Needed: eight hubs a year that join a track sprocket to the rear axle of a 58 kg tracked robot.

Measure outward from the axle's shoulder, z = 0. The axle is 20 mm across, ends at z = 23.5, and has a 6 x 6 x 20 key with rounded ends, standing 2.5 mm proud. A cap of 36 mm, drawn up by a screw in the axle's end, must clamp the hub at z = 24. Inboard, a fixed bearing housing ends at z = -2.

The steel sprocket has a 3 mm web with its inner face at z = 14, a 52 mm bore, and four 6.6 mm holes on a 70 mm circle. Its windows lie between radii of 43.5 and 60.5 mm. Keep them open, because a key goes through them to the housing's screws.

Torque is 18 Nm, 30 at peak, in both directions, in mud and water.

At 30 Nm the key pushes with 30 / 0.010 = 3,000 N. On its 14 mm of straight length and 2.5 mm of height that is 86 MPa, which 6061-T6 bears, so the hub needn't be steel. It is turned, then broached and tapped.

The hub is 24 mm long and fills the space from the axle's shoulder to the cap. The axle ends 0.5 mm short, so the cap clamps the hub and not the axle.

A flange 8 mm thick backs the sprocket's web and gives the M6 screws their thread. It is 84 mm across, which stays 1.5 mm inside the windows. A spigot of 51.96 mm centres the sprocket, so the screws only clamp and drive: 30 / (4 x 0.035) = 214 N each. Eight 12 mm holes between the screws lighten the flange.

The part in CadQuery (millimetres):

```python
"""Rear hub. z counts outward from the middle of the hull: the axle's shoulder, z = 0 in the brief, lies at z = 136 here."""

import cadquery as cq

KEY_W = 6
KEY_HUB = 2.8
LEAD_IN = 0.5  # chamfer on both ends of the bore
SLIP = 0.04  # play of a spigot, taken off the shaft
PLATE_T = 6
TRACK_X = 150
SPIGOT_D, HUB_D, HUB_T, HUB_PCD = 52, 84, 8, 70
HUB_HOLE_D, HUB_HOLE_PCD = 12, 68  # lighten the hubs' flanges
WEB_T = 3
AXLE_D = 20
REAR_HUB_FROM = 136
REAR_HUB_TO = 160

face = TRACK_X + PLATE_T / 2 - WEB_T
bore_r = AXLE_D / 2
hub_r = HUB_D / 2
spigot_r = (SPIGOT_D - SLIP) / 2

# half the section, as (radius, z)
section = [
    (bore_r, REAR_HUB_FROM + LEAD_IN),
    (bore_r + LEAD_IN, REAR_HUB_FROM),
    (22, REAR_HUB_FROM),
    (22, face - HUB_T),
    (hub_r - 1, face - HUB_T),
    (hub_r, face - HUB_T + 1),
    (hub_r, face),
    (spigot_r, face),
    (spigot_r, REAR_HUB_TO - 5),
    (spigot_r - 5, REAR_HUB_TO),
    (bore_r + LEAD_IN, REAR_HUB_TO),
    (bore_r, REAR_HUB_TO - LEAD_IN),
]
part = cq.Workplane("XZ").polyline(section).close().revolve(360, (0, 0), (0, 1))

keyway = cq.Workplane("XY", origin=(0, 0, REAR_HUB_FROM)).box(
    bore_r + KEY_HUB, KEY_W, REAR_HUB_TO - REAR_HUB_FROM, centered=(False, True, False)
)
part = part.cut(keyway)

result = (
    part.copyWorkplane(cq.Workplane("XY", origin=(0, 0, face)))
    # M6 threads
    .polarArray(HUB_PCD / 2, 0, 360, 4)
    .hole(6, HUB_T)
    # lightening holes, two between each pair of threads
    .polarArray(HUB_HOLE_PCD / 2, 30, 360, 4)
    .hole(HUB_HOLE_D, HUB_T)
    .polarArray(HUB_HOLE_PCD / 2, 60, 360, 4)
    .hole(HUB_HOLE_D, HUB_T)
)
```
